At each fingertip of a pneumatic exercise glove, this part anchors the shut end of a soft air tube to a foot sewn on the cloth. Measured from the foot's middle, the tube's 11.6 mm neck, 12 mm above the cloth, ends in a bead 13.2 mm across that lies 3.65 to 5.35 mm ahead; the foot is 7 mm long, 12.6 mm wide and 7.3 mm high, with a ledge 0.65 mm deep over the middle 4.2 mm of each side, 5.8 mm above the cloth. The bead pushes forward with 24 N and pulls back with up to 18 N, packed folds behind can lean 12° toward the part's top, a service hand must be able to free it with a thin blade, and the yearly need is 100,000.

The push and pull both go through the bead, so I give it a closed chamber 2 mm long and 13.35 mm wide, open toward the cloth so that the cap drops over it. A slide from below forms it. Behind the bead the bore narrows to 11.6 mm, and that shoulder takes the vacuum's pull.

The front wall is 1.3 mm at the crown and, with the slide's draft, 1.23 mm at the tube's axis. Taken as a beam between the side walls, 24 N over 13.35 mm bends it with 40 N mm on 3.3 mm³, about 12 MPa. Injection-moulded acetal bears that and still springs enough to snap on.

Two flat barbs catch 0.5 mm under the foot's ledges. The front wall ties the two sides together, so the cap is stiff enough without hooks. A gap 5 mm deep from the rear face, 8 to 16 mm above the cloth, lets the blade in. The rear face leans forward 0.5 mm toward the crown to leave room for the folds.

CAD program (CadQuery, mm):

```python
"""Tip cap. A ring over the tube's neck, with a shut chamber ahead of it. The gap on the thumb's side (-x) takes a blade that frees it from its foot."""

import math
import cadquery as cq

DRAFT, LEAD_IN, PLAY, ROOT_R = 1, 0.3, 0.15, 0.4  # of all mouldings
ROOT_D = 11.6
NOSE_D = 13.2
HEIGHT = 12  # the tube's axis above the cloth
RING_D = 15.6
RING_W = 7
SKIRT_H = 5.5
SKIRT_STEP = 0.4
CROWN_W, RING_EDGE = 6, 0.3  # the rear face leans in from RING_W / 2 at the cloth to CROWN_W / 2 at the crown; the front edge's chamfer
GAP_LOW = 8
GAP_HIGH = 16
FLARE = 6  # the bore widens toward the rear by half this angle a side, so that the tube can bend
FOOT_H = 7.3
FOOT_WALL = 1.4
LEDGE_Z = 5.8
SNAP, SNAP_LAND, SNAP_RAMP = 0.5, 0.4, 1.4  # the two barbs catch so far under the foot's ledges
FOOT_W = ROOT_D + 2 * SNAP
CAP_NOSE, CAP_WALL, CAP_GAP_L = 6.8, 1.3, 5


def lean(depth, draft=DRAFT):
    """What a mould's draft takes off a face over that depth."""
    return depth * math.tan(math.radians(draft))


def drafted(outline, length, draft):
    """A solid from an outline, so far along y, that narrows by that draft on all sides."""
    start = outline.val()
    end = start.offset2D(-lean(abs(length), draft), "intersection")[0].translate(cq.Vector(0, length, 0))
    return cq.Workplane(obj=cq.Solid.makeLoft([start, end]))


def arch(width, low):
    """A half circle about the tube's axis on straight sides, which go down to that height."""
    foot = width / 2 + lean(HEIGHT - low) / 2
    return (
        cq.Workplane("XZ")
        .polyline([(-width / 2, HEIGHT), (-foot, low), (foot, low), (width / 2, HEIGHT)])
        .threePointArc((0, HEIGHT + width / 2), (-width / 2, HEIGHT))
        .close()
    )


def ring_outline(waist):
    """The cap seen along the tube: round over it, with a skirt that hides the foot."""
    side = [(RING_D / 2, HEIGHT), (waist / 2, SKIRT_H + SKIRT_STEP), (waist / 2 + SKIRT_STEP, SKIRT_H), (waist / 2 + SKIRT_STEP, 0)]
    return (
        cq.Workplane("XZ")
        .polyline(side + [(-x, z) for x, z in side[::-1]])
        .threePointArc((0, HEIGHT + RING_D / 2), (RING_D / 2, HEIGHT))
        .close()
    )


def foot_room():
    """The room for the foot inside a skirt, with its lead-in."""
    half = FOOT_W / 2 + PLAY
    side = [(half, FOOT_H + PLAY), (half + lean(FOOT_H) / 2, 2 * LEAD_IN), (half + 2 * LEAD_IN, -2 * LEAD_IN)]
    return cq.Workplane("XZ").polyline([(-x, z) for x, z in side] + side[::-1]).close()


def snaps():
    """The two barbs inside the cap. They lie between the foot's end walls, which key them along the tube."""
    tip, root, top = ROOT_D / 2, FOOT_W / 2 + SNAP, LEDGE_Z - PLAY
    return (
        cq.Workplane("XZ")
        .polyline([(root, top), (tip, top), (tip, top - SNAP_LAND), (root, top - SNAP_LAND - 2 * SNAP_RAMP)])
        .close()
        .extrude(RING_W / 2 - FOOT_WALL - PLAY, both=True)
        .mirror("YZ", union=True)
    )


def crown_relief():
    """What a ring's rear face loses from its sole to its crown, which gives the folds room as the tube bends back."""
    top = HEIGHT + RING_D / 2
    return (
        cq.Workplane("YZ")
        .polyline([(-RING_W / 2, 0), (-CROWN_W / 2, top), (-RING_W, top), (-RING_W, 0)])
        .close()
        .extrude(RING_D, both=True)
    )


def side_gap(depth):
    """The gap in a ring's thumb side, so far in from its rear face."""
    outline = (
        cq.Workplane("XZ", origin=(-RING_D / 2, depth - RING_W / 2, (GAP_LOW + GAP_HIGH) / 2))
        .rect(RING_D - ROOT_D / 2 - 2 * ROOT_R, GAP_HIGH - GAP_LOW - 2 * ROOT_R)
        .offset2D(ROOT_R)
    )
    return drafted(outline, -depth, -DRAFT)


def nose_chamber():
    """The room in a cap for the tube's nose, open toward the cloth."""
    back, front, top = RING_W / 2, CAP_NOSE - CAP_WALL, HEIGHT + RING_D / 2
    slab = (
        cq.Workplane("YZ")
        .polyline([(back - lean(top) / 2, 0), (front + lean(top) / 2, 0), (front, top), (back, top)])
        .close()
        .extrude(RING_D, both=True)
    )
    return arch(NOSE_D + PLAY, 0).extrude(-CAP_NOSE).intersect(slab)


outline, room, bore, barbs, chamber = ring_outline(RING_D), foot_room(), arch(ROOT_D, FOOT_H - 1), snaps(), nose_chamber()
relief, gap = crown_relief(), side_gap(CAP_GAP_L)

cap = (
    drafted(outline, -RING_W / 2, DRAFT)
    .union(drafted(outline, CAP_NOSE, DRAFT / 2))
    .faces(">Y")
    .edges()
    .chamfer(RING_EDGE)
)
for section, taper in ((room, DRAFT / 2), (bore, FLARE / 2)):
    cap = cap.cut(drafted(section, -RING_W, -taper).translate((0, RING_W / 2, 0)))
for tool in (chamber, relief, gap):
    cap = cap.cut(tool)

result = cap.union(barbs)
```
